Cover the gears of a micro servo and carry its upper bearing. z = 0 is the deck you sit on; x, y start at the output axis; all mm.

Outline: 12 wide, y −6 to 16.8. Two lips on the deck, 0.8 high, locate you: a half ring of radius 4.95 about the output, toward −y, and a bar 5.4 wide from y 14.9 to 15.7. Wheels up to 9.57 across turn about y 0 (to z 5.9) and 9.27 about y 5.7 (to z 3.6). The latter's 1 mm pin carries a 3 mm pinion to z 5.9, ends at 7.4 and needs support. The motor's shaft, at y 11.25, carries a 3 mm pinion and ends at z 2.3; beside it, at x ±3.6, stand two screw heads, 2 across and 0.8 high. A 5 × 8 × 2 ball bearing sits from z 6.9 and must not pull out upward; the 5 mm shaft continues through you, and dust must stay out. A saver hub turns above z 10.3. A lug on the output (radius 4.75, 20° wide, z 5.9 to 6.8, toward −y at centre) must stop at ±110°, at up to 0.22 N m. The mount takes M2 screws at y −8 and 18.8, against a face at z 1.2. Four 1.2 screws enter 2.8 from below at x ±4.6, y −4.6 and 15.4. 5,000 yearly.

One moulding in glass-filled nylon does all these jobs, with every inner seat open downward so that the core draws straight out.

The bearing is pushed in from below into an 8.02 mm seat and stops under a ledge, which takes a pull on the shaft. Above, a lip 5.2 mm across leaves 0.1 mm round the shaft for grease to fill. The boss, 11.5 mm across, ends at z 9.7, 0.6 below the hub. The idler pin enters a blind 1.02 mm seat under a small dome.

The lug runs in a 240° track whose ends are the stops. At stall it presses with 50 N on about 0.56 mm², or 89 MPa; that is high for nylon and needs a test.

The roof falls both ways from the output, following the gears with about 1 mm of wall. The ears are 2.6 mm thick and cored from below to 1 mm beside each screw hole. The case screws form their own threads in 1 mm pilots.

The model, in build123d:

```python
"""Top cover."""

from math import cos, radians, sin
from build123d import *

UP = (Align.CENTER, Align.CENTER, Align.MIN)
CASE_L, CASE_W, CASE_R = 22.8, 12, 0.6
WALL = 1
DRAFT = 0.6
FIT = 0.05  # a side, where one piece locates in another
NEAR = -CASE_W / 2  # lead end
FAR = NEAR + CASE_L  # motor end
MID = (NEAR + FAR) / 2
ROOM_R = CASE_W / 2 - WALL
MODULE = 0.3
PINION = (7, 0.55)
WHEEL = (31, -PINION[1])
IDLER_Y = MODULE * (PINION[0] + WHEEL[0]) / 2
SCREW_IN = 1.4
SCREW_X = CASE_W / 2 - SCREW_IN
SCREWS = [(x, y) for y in (NEAR + SCREW_IN, FAR - SCREW_IN) for x in (-SCREW_X, SCREW_X)]
SCREW_PILOT = 1
PILOT_DEPTHS = (4.8, 4.8, 3.3, 3.3)
FIRST_FACE, SECOND_FACE, THIRD_FACE, LAST_FACE = 0.6, 0.8, 1.2, 2
SLIP = 0.02
END_PLAY = 0.05
WHEEL_GAP, LAST_GAP = 0.4, 0.3  # between overlapping wheels; 0.15 is left with all end play taken up
GEAR_1_Z = 0.2
GEAR_2_Z = GEAR_1_Z + FIRST_FACE + WHEEL_GAP
GEAR_3_Z = GEAR_2_Z + SECOND_FACE + WHEEL_GAP
OUTPUT_Z = GEAR_3_Z + THIRD_FACE + LAST_GAP
CEILING = OUTPUT_Z + LAST_FACE + 2 * END_PLAY
PIN_D = 1
IDLER_PIN_L, IDLER_PIN_Z = 10, -2.6
BAR_L = 5.4
EAR_Z, EAR_T, EAR_SPAN = 1.2, 2.6, 30.8
EAR_TOP = EAR_Z + EAR_T
EAR_PITCH, EAR_HOLE = 26.8, 2.2
EAR_YS = (MID - EAR_PITCH / 2, MID + EAR_PITCH / 2)
EAR_CORE, EAR_CORE_X = 2.2, 3.6  # pockets under the ears
SHOULDER, RIDGE, HOUSING_R = 6.2, 7.4, 1.2
BOSS_D, BOSS_TOP, BOSS_EDGE = 11.5, 9.7, 0.3
BEARING_D = 8
BEARING_W = 2
BEARING_Z, BEARING_LEDGE_D = 6.9, 6.8
DUST_LIP_D, DUST_LIP_T = 5.2, 0.6  # closes on the shaft over the bearing; the gap is filled with grease
IDLER_DOME_D, IDLER_DOME_TOP, IDLER_ROOM_D = 5.8, 8.3, 3.8
TRAVEL = 110
LUG_ARC = 20


def polar(r, angle):
    return r * cos(radians(angle)), r * sin(radians(angle))


def case_outline(length=CASE_L, radius=CASE_R):
    with BuildSketch(mode=Mode.PRIVATE) as outline:
        with Locations((0, MID)):
            RectangleRounded(CASE_W, length, radius)
    return outline.sketch


def d_outline(r, end):
    """A half round about the output, with straight sides up to y = end."""
    with BuildSketch(mode=Mode.PRIVATE) as outline:
        with BuildLine():
            ThreePointArc((-r, 0), (0, -r), (r, 0))
            Polyline((r, 0), (r, end), (-r, end), (-r, 0))
        make_face()
    return outline.sketch


def sector(r, arc):
    """A slice of a circle, so many degrees wide, toward -y."""
    left, right = polar(r, 270 - arc / 2), polar(r, 270 + arc / 2)
    with BuildSketch(mode=Mode.PRIVATE) as outline:
        with BuildLine():
            ThreePointArc(left, (0, -r), right)
            Polyline(right, (0, 0), left)
        make_face()
    return outline.sketch


roof_end = FAR - CASE_R / 2
fall = (RIDGE - EAR_TOP) / roof_end
track_r = ROOM_R - 2 * FIT
with BuildPart() as cover:
    # gear housing under a roof that falls both ways from the output
    extrude(Plane.XY.offset(EAR_Z) * case_outline(radius=HOUSING_R), amount=RIDGE, taper=DRAFT)
    with BuildSketch(Plane.YZ):
        Polygon((NEAR, 0), (FAR, 0), (FAR, EAR_TOP), (roof_end, EAR_TOP), (0, RIDGE), (NEAR, SHOULDER), align=None)
    extrude(amount=CASE_W, both=True, mode=Mode.INTERSECT)
    extrude(Plane.XY.offset(EAR_Z) * case_outline(EAR_SPAN), amount=EAR_T, taper=DRAFT)
    extrude(case_outline(), amount=EAR_Z)
    with BuildSketch(Plane.XY.offset(EAR_TOP)):
        Circle(BOSS_D / 2 + FIT)
    extrude(amount=BOSS_TOP - EAR_TOP, taper=DRAFT)
    fillet(cover.edges().group_by(Axis.Z)[-1], BOSS_EDGE)
    with BuildSketch(Plane.XY.offset(EAR_TOP)):  # dome over the idler pin
        with Locations((0, IDLER_Y)):
            Circle(IDLER_DOME_D / 2)
    extrude(amount=IDLER_DOME_TOP - EAR_TOP, taper=DRAFT)
    # gear chamber
    with BuildPart(mode=Mode.SUBTRACT):
        extrude(d_outline(ROOM_R, FAR - WALL - FIT), amount=CEILING, taper=DRAFT)
        with BuildSketch():
            with Locations(*[(x, FAR) for x in (NEAR, -NEAR)]):
                RectangleRounded(CASE_W - BAR_L - 2 * FIT, 4 * SCREW_IN, SCREW_IN)
        extrude(amount=CEILING, taper=-DRAFT, mode=Mode.SUBTRACT)
        with BuildSketch(Plane.YZ):
            Polygon((NEAR, 0), (FAR, 0), (FAR, RIDGE - WALL - fall * FAR), (NEAR, RIDGE - WALL - fall * NEAR), align=None)
        extrude(amount=CASE_W, both=True, mode=Mode.INTERSECT)
        with BuildSketch(Plane.XY.offset(EAR_TOP)):
            Circle(track_r)
            with Locations((0, IDLER_Y)):
                Circle(IDLER_ROOM_D / 2)
        extrude(amount=CEILING - EAR_TOP)
    # the stop lug's track ends at two shoulders; above it the bearing's seat and ledge, and the dust lip
    extrude(Plane.XY.offset(CEILING) * sector(track_r, 2 * TRAVEL + LUG_ARC), amount=BEARING_Z - CEILING, mode=Mode.SUBTRACT)
    with Locations((0, 0, CEILING)):
        Cylinder((BEARING_D + SLIP) / 2, BEARING_Z + BEARING_W + END_PLAY - CEILING, align=UP, mode=Mode.SUBTRACT)
        Cone(BEARING_D / 2 + 0.25, (BEARING_D + SLIP) / 2, 0.25, align=UP, mode=Mode.SUBTRACT)
        Cylinder(BEARING_LEDGE_D / 2, BOSS_TOP - DUST_LIP_T - CEILING, align=UP, mode=Mode.SUBTRACT)
    Hole(DUST_LIP_D / 2)
    with Locations((0, IDLER_Y, CEILING)):
        Cylinder((PIN_D + SLIP) / 2, IDLER_PIN_Z + IDLER_PIN_L + 3 * END_PLAY - CEILING, align=UP, mode=Mode.SUBTRACT)
        Cone(PIN_D / 2 + 0.2, (PIN_D + SLIP) / 2, 0.2, align=UP, mode=Mode.SUBTRACT)
    for at, depth in zip(SCREWS, PILOT_DEPTHS):
        with Locations(at):
            Cylinder(SCREW_PILOT / 2, depth, align=UP, mode=Mode.SUBTRACT)
    with Locations(*[(0, y) for y in EAR_YS]):
        Hole(EAR_HOLE / 2)
    with Locations(*[(x, y, EAR_Z) for y in EAR_YS for x in (-EAR_CORE_X, EAR_CORE_X)]):
        Cylinder(EAR_CORE / 2, EAR_T - WALL, align=UP, mode=Mode.SUBTRACT)

result = cover.part
```
